- Houses a flat motor between a fork below and a gear cup above. Heights count from the fork's face; the motor's axis is the centre.
- Fork: 88 mm square top, its corners rounded to a 100 mm circle; M5 screws from below at (±7, ±37.5); 5 mm dowels at (30, 32) and (-30, -32), standing 7 mm up.
- Cup: stands at height 14, with a 22 mm recess 2.1 deep and a 3 mm dowel at (-29, 29). Its floor keeps the bearings from rising past height 16.1.
- Eight M3 × 20 screws on an 82 mm circle, the first at 22.5°, rise into threads that start at height 21.
- Stator: 52 mm, height 3.5 to 8.5; windings 34 to 49 mm across reach 2.3 beyond each end.
- Two 10 × 15 × 4 bearings, height 8 to 16. The rotor's bell, 21 mm inside, turns round their seat.
- Wires drop through the cup at x = 36.5; a lamp lead leaves at -x.
- Load 98 N m; 1,200 a year.

The stator and the bearings must share one axis, and their heights overlap by 0.5 mm, so I put both seats in one piece, milled from 6061 plate. The motor's pocket opens downward. A ledge at 8.5 mm stops the stator, and the pocket runs on to 11.5, which leaves 0.7 mm above the windings.

From the roof hangs a sleeve of 19 mm outside diameter. It holds the two bearings on a 1 mm shoulder and leaves 1 mm all round inside the rotor's bell. Its upper end stands 2 mm proud as a pilot for the cup.

The M3 heads sit 7 mm up in counterbores, so the 20 mm screws get 6 mm of thread. The M5 threads are 10 mm deep. 98 N m over the 81 mm from the far edge to the bolts is about 0.6 kN each, which is light for M5. A ring-shaped groove outside the stator leads the lamp's wires round to a 5 mm side hole.

The part in build123d (millimetres):

```python
"""Corner plate. The roll motor goes in from below, round the quill that holds its bearings."""

import math
from build123d import *

PITCH = {2: 0.4, 2.5: 0.45, 3: 0.5, 4: 0.7, 5: 0.8, 6: 1}
CLEAR = {2: 2.2, 2.5: 2.9, 3: 3.4, 4: 4.5, 5: 5.5, 8: 9}
CAP_HEAD = {2: 3.8, 2.5: 4.5, 3: 5.5, 4: 7, 5: 8.5, 6: 10}  # ISO 4762
SLIP = 0.03
RUN = 0.05
PRESS = 0.02
LEAD_IN = 0.3
GLUE_GAP = 0.1
HEAD_ROOM = 0.5  # a counterbore over its head
FORK_BOLTS = [(7, 37.5), (7, -37.5)]
STACK_DOWELS, STACK_DOWEL_D, STACK_DOWEL_L = [(30, 32), (-30, -32)], 5, 14
PLATE_D = 100
PLATE_AF = 88
PLATE_T = 14
CUP_DOWEL, CUP_DOWEL_D, CUP_DOWEL_L, CUP_DOWEL_PROUD = (-29, 29), 3, 8, 2.5
RING_SCREW_SEAT = 7  # eight screws go up through plate and cup into the threads above
WRIST_PCD = 82
FLANGE_SCREWS = 8
STATOR_D = 52
STATOR_AT = 3.5
STACK_H = 5
ROTOR_D = 31
MOTOR_ROOM_D, MOTOR_ROOM_DEPTH, QUILL_D, QUILL_FROM = 50, 11.5, 19, 7  # the corner plate is the motor's housing
PLATE_PILOT_D, PLATE_PILOT_H = 22, 2
ROTOR_BEARING, ROTOR_BEARING_SHOULDERS = (10, 15, 4), (11.6, 13.6)  # 6700; shoulders for its inner and outer ring
DUCT_X = 36.5
DUCT_D = 10
DUCT_W = 14
GALLERY, GALLERY_DEPTH, LAMP_GROMMET = (29, 34), 9, (1.2, 5, 5)  # the groove round the motor for the lamp's wires, and the grommet that grips them in the side hole: bore, hole, length
BEARINGS_AT = PLATE_T + PLATE_PILOT_H - 2 * ROTOR_BEARING[2]
DOWN = (Align.CENTER, Align.CENTER, Align.MAX)


def polar(radius, angle, about=(0, 0)):
    return about[0] + radius * math.cos(math.radians(angle)), about[1] + radius * math.sin(math.radians(angle))


def circle_of(diameter, count, start=45):
    return [polar(diameter / 2, start + 360 * k / count) for k in range(count)]


def both(*points):
    """Each point and its twin across the centre line."""
    return [(side * x, y) for x, y in points for side in (1, -1)]


FLANGE_HOLES = circle_of(WRIST_PCD, FLANGE_SCREWS, 180 / FLANGE_SCREWS)


def discs(points, diameter):
    with BuildSketch() as sketch:
        with Locations(*points):
            Circle(diameter / 2)
    return sketch.sketch


def slot(start, end, width):
    with BuildSketch() as sketch:
        SlotCenterPoint((Vector(start) + Vector(end)) / 2, end, width)
    return sketch.sketch


def holes(points, diameter, start, end, plane=Plane.XY):
    """Holes square to the plane, between two heights above it."""
    extrude(plane.offset(start) * discs(points, diameter), end - start, dir=plane.z_dir, mode=Mode.SUBTRACT)


def seats(points, diameter, start, end, plane=Plane.XY):
    """Fitting holes, with a lead-in where they start."""
    holes(points, diameter, start, end, plane)
    with Locations(*[plane.offset(start).location * Pos(*point) * Rot(180 * (end > start), 0, 0) for point in points]):
        Cone(diameter / 2 - LEAD_IN, diameter / 2 + LEAD_IN, 2 * LEAD_IN, align=DOWN, mode=Mode.SUBTRACT)


def bosses(points, diameter, start, end, plane=Plane.XY):
    extrude(plane.offset(start) * discs(points, diameter), end - start, dir=plane.z_dir)


def tapped(points, size, start, end, plane=Plane.XY):
    """Blind threads; the tap drill goes 1.5 pitches further."""
    pitch = PITCH[size]
    holes(points, size, start, end, plane)
    holes(points, size - pitch, start, end + math.copysign(1.5 * pitch, end - start), plane)


def ring_groove(inner, outer, start, end, points=((0, 0),)):
    """Between two radii and two heights."""
    extrude(Plane.XY.offset(start) * (discs(points, 2 * outer) - discs(points, 2 * inner)), end - start, dir=(0, 0, 1), mode=Mode.SUBTRACT)


CENTRE = [(0, 0)]


def plate_outline():
    with BuildSketch() as sketch:
        Circle(PLATE_D / 2)
        Rectangle(PLATE_AF, PLATE_AF, mode=Mode.INTERSECT)
    return sketch.sketch


top = PLATE_T + PLATE_PILOT_H
with BuildPart() as plate:
    extrude(plate_outline(), PLATE_T)
    bosses(CENTRE, PLATE_PILOT_D - SLIP, PLATE_T, top)
    chamfer(plate.edges().sort_by(Axis.Z)[-1], LEAD_IN)
    seats(CENTRE, STATOR_D + GLUE_GAP, 0, QUILL_FROM)
    ring_groove(QUILL_D / 2, (STATOR_D + GLUE_GAP) / 2, 0, STATOR_AT + STACK_H)
    ring_groove(QUILL_D / 2, MOTOR_ROOM_D / 2, 0, MOTOR_ROOM_DEPTH)
    seats(CENTRE, ROTOR_BEARING[1] - PRESS / 2, top, BEARINGS_AT)
    holes(CENTRE, ROTOR_BEARING_SHOULDERS[1], 0, top)
    ring_groove(*GALLERY, 0, GALLERY_DEPTH)
    extrude(slot((ROTOR_D - DUCT_W / 2, 0), (DUCT_X + (DUCT_D - DUCT_W) / 2 + LEAD_IN, 0), DUCT_W), MOTOR_ROOM_DEPTH, mode=Mode.SUBTRACT)
    holes([(DUCT_X, 0)], DUCT_D, 0, PLATE_T)
    holes([(0, GALLERY_DEPTH / 2)], LAMP_GROMMET[1], -PLATE_AF / 2, -sum(GALLERY) / 2, Plane.YZ)
    holes(FLANGE_HOLES, CLEAR[3], 0, PLATE_T)
    holes(FLANGE_HOLES, CAP_HEAD[3] + HEAD_ROOM, 0, RING_SCREW_SEAT)
    tapped(both(*FORK_BOLTS), 5, 0, 10)
    seats(STACK_DOWELS, STACK_DOWEL_D + RUN, 0, STACK_DOWEL_L / 2 + 1)
    seats([CUP_DOWEL], CUP_DOWEL_D - PRESS, PLATE_T, PLATE_T + CUP_DOWEL_PROUD - CUP_DOWEL_L - 0.5)

result = plate.part
```
